- Covers the wiring behind a motor's power connector; comes off for service.
- Datum: the foot of the connector block's front face, on its centre line; x across, y rearward, z up.
- The block is 84 wide and 82 long. Its open rim lies at z = 16. A step, top edge at y = 32, rises to shoulders at z = 34, and an arch face begins at y = 5. Step and arch face lean 3.2 degrees, feet further back.
- A rubber seal on these faces needs a 1 mm gap. On the upright faces it pushes the cap rearward.
- Four pads at z = 17, x = ±35, y = 39 and 75, with M4 threads 10 deep.
- Inside the block, the rear wall's face is at y = 78.5 at the rim and leans 2.5 degrees, its foot further forward.
- Connector axis at z = 30; a round lip of radius 24.1 about it stands inside the arch.
- Height limit: z = 75. Coolant spray, IP64.
- 3,000 a year.

The connector needs height only in the middle, so the cap is a low box with an arch along it. The arch is 28 mm in radius outside and 24.5 inside, which clears the lip by 0.4 mm. The top is at z = 58.

It is die-cast in A380 with walls of about 3.5 mm and draft for a straight pull. The screw holes are cast, so nothing needs machining.

The cap's bosses land on the four pads, which set the 1 mm gap whatever the screws' torque. Heads sit in counterbores at z = 29, where an M4 x 20 screw gets 8 mm of thread.

The seal's rearward push would otherwise fall on screws in clearance holes. Four lugs, 3 mm wide, therefore reach down to z = 12.5 inside the block's rear wall, 0.1 mm from it, and bear against it. Their tips are bevelled to find their way in.

CAD program (FreeCAD, mm):

```python
"""Connector cap."""

import math
import FreeCAD as App
import Part
from FreeCAD import Vector

STOCK = 0.6
DRAFT_OUT, DRAFT_IN, SHUT_OFF = 1, 2.5, 3.2
WALL = 3.5
BLOCK_W = 84
BLOCK_L = 82
BLOCK_H = 34
BLOCK_EDGE = 1
SEAM = 1
CAP_LUGS, CAP_LUG_W, CAP_LUG_T, CAP_LUG_L, CAP_LUG_PLAY = (-15, -5, 5, 15), 3, 4, 3.5, 0.1  # inside the base's rear wall, they bear the push of the seal's upright runs
TRAY_H, STEP_Y, ARCH_Y = 16, 32, 5
ARCH_R, POWER_Z = 28, 30
VAULT_R = 24.5
CAP_SCREWS = [(x, y) for x in (-35, 35) for y in (39, 75)]
CAP_BOSS_D = 13
CAP_SEAT = 29
CAP_FOOT = TRAY_H + SEAM
CLEAR_M4 = 4.5
COUNTERBORE_M4 = 7.5


def tan(degrees):
    return math.tan(math.radians(degrees))


def polar(radius, degrees):
    return radius * math.cos(math.radians(degrees)), radius * math.sin(math.radians(degrees))


def section(points):
    """A closed outline in the side view, extruded across the whole width."""
    outline = [Vector(-BLOCK_W, y, z) for y, z in points]
    return Part.Face(Part.makePolygon(outline + outline[:1])).extrude(Vector(2 * BLOCK_W, 0, 0))


def above_seam(up, back, reach=2):
    """All that lies more than so far above and behind the stepped joint of base and cap."""
    top, lean = POWER_Z + ARCH_R + reach, tan(SHUT_OFF)
    return section([(BLOCK_L + reach, TRAY_H + up), (STEP_Y + back + (BLOCK_H - TRAY_H) * lean, TRAY_H + up), (STEP_Y + back, BLOCK_H + up),
                    (ARCH_Y + back, BLOCK_H + up), (ARCH_Y + back - (top - BLOCK_H) * lean, top), (BLOCK_L + reach, top)])


def upright(x0, x1, y0, y1, z, radius):
    """A rectangle with rounded corners at height z."""
    corners = []
    for x, y, start in ((x1 - radius, y0 + radius, -90), (x1 - radius, y1 - radius, 0),
                        (x0 + radius, y1 - radius, 90), (x0 + radius, y0 + radius, 180)):
        corners.append([Vector(x, y, z) + Vector(*polar(radius, start + turn), 0) for turn in (0, 45, 90)])
    edges = []
    for corner, following in zip(corners, corners[1:] + corners[:1]):
        edges += [Part.Arc(*corner).toShape(), Part.makeLine(corner[2], following[0])]
    return Part.Wire(edges)


def drafted(x0, x1, y0, y1, z, radius, height, taper):
    """A rounded block whose walls lean inwards by taper."""
    inset = height * tan(taper)
    foot = upright(x0, x1, y0, y1, z, radius)
    head = upright(x0 + inset, x1 - inset, y0 + inset, y1 - inset, z + height, radius - inset)
    return Part.makeLoft([foot, head], True, True)


def arch(radius, y, foot):
    """A round arch about the power connector, its legs flaring down to foot."""
    flare = 3
    spring = polar(radius, flare)
    leg = spring[0] + (POWER_Z + spring[1] - foot) * tan(flare)
    right = Vector(spring[0], y, POWER_Z + spring[1])
    left = Vector(-spring[0], y, POWER_Z + spring[1])
    crown = Part.Arc(right, Vector(0, y, POWER_Z + radius), left).toShape()
    legs = Part.makePolygon([left, Vector(-leg, y, foot), Vector(leg, y, foot), right])
    return Part.Face(Part.Wire([crown] + legs.Edges))


def block_skin():
    skin = arch(ARCH_R, -2, TRAY_H).extrude(Vector(0, BLOCK_L + 2, 0))
    skin = skin.cut(section([(BLOCK_L - 1, 0), (BLOCK_L + 1, 0), (BLOCK_L + 1, 2 * POWER_Z), (BLOCK_L - 1 - 2 * POWER_Z * tan(DRAFT_OUT), 2 * POWER_Z)]))
    # the arch's rear edge, without its foot
    rear = [e for e in skin.Edges if e.BoundBox.YMin > BLOCK_L / 2 and e.BoundBox.ZMax > TRAY_H + 1]
    skin = skin.Solids[0].makeFillet(2, rear)
    block = drafted(-BLOCK_W / 2, BLOCK_W / 2, -2, BLOCK_L, -STOCK, BLOCK_EDGE, BLOCK_H + STOCK, DRAFT_OUT)
    return skin.fuse(block).removeSplitter()


def tray_room(z0, z1):
    """The hollow of the tray, narrowing from z0 to z1, less the four screw bosses."""
    room = drafted(WALL - BLOCK_W / 2, BLOCK_W / 2 - WALL, STEP_Y + WALL + SEAM, BLOCK_L - WALL, z0, 2, z1 - z0, DRAFT_IN)
    for x, y in CAP_SCREWS:
        room = room.cut(Part.makeCone(CAP_BOSS_D / 2 - 0.6, CAP_BOSS_D / 2, z1 - z0, Vector(x, y, z0)))
    return room


def cap_room():
    room = arch(VAULT_R, 0, TRAY_H).extrude(Vector(0, BLOCK_L, 0))
    room = room.cut(section([(BLOCK_L - WALL - 0.5, 0), (BLOCK_L + 1, 0), (BLOCK_L + 1, 2 * POWER_Z), (BLOCK_L - WALL - 0.5 - 2 * POWER_Z * tan(1.5), 2 * POWER_Z)]))
    return room.fuse(tray_room(TRAY_H, BLOCK_H - WALL + 0.5)).removeSplitter()


def cap_lugs():
    """Ribs down the cap's rear wall, which end in lugs inside the base's; their tips are bevelled to lead them in."""
    wall, tip, top = BLOCK_L - WALL - CAP_LUG_PLAY, TRAY_H - CAP_LUG_L, POWER_Z + ARCH_R
    back, front = wall - (CAP_LUG_L - 1.5) * tan(DRAFT_IN), wall - CAP_LUG_T
    side = section([(front - 1, tip), (back - 0.8, tip), (back, tip + 1.5), (wall, TRAY_H), (wall + 0.05, CAP_FOOT + 0.5), (wall + 0.5, CAP_FOOT + 0.5), (wall + 0.5, top), (front - 1, top)])
    vault = arch(VAULT_R + 1, 0, 0).extrude(Vector(0, BLOCK_L, 0))
    lugs = []
    for x in CAP_LUGS:
        lug = drafted(x - CAP_LUG_W / 2, x + CAP_LUG_W / 2, front, wall + 2, tip, 0.5, top - tip, -DRAFT_OUT)
        lugs.append(lug.common(side).common(vault))
    return lugs


cap = block_skin().common(above_seam(SEAM, SEAM))
cap = cap.cut(cap_room())
for lug in cap_lugs():
    cap = cap.fuse(lug)
cap = cap.removeSplitter()
for x, y in CAP_SCREWS:
    cap = cap.cut(Part.makeCone(COUNTERBORE_M4 / 2, COUNTERBORE_M4 / 2 + 0.3, BLOCK_H - CAP_SEAT, Vector(x, y, CAP_SEAT)))
    cap = cap.cut(Part.makeCone(CLEAR_M4 / 2 + 0.55, CLEAR_M4 / 2, CAP_SEAT - TRAY_H, Vector(x, y, TRAY_H)))

result = cap.removeSplitter()
Part.show(result)
```
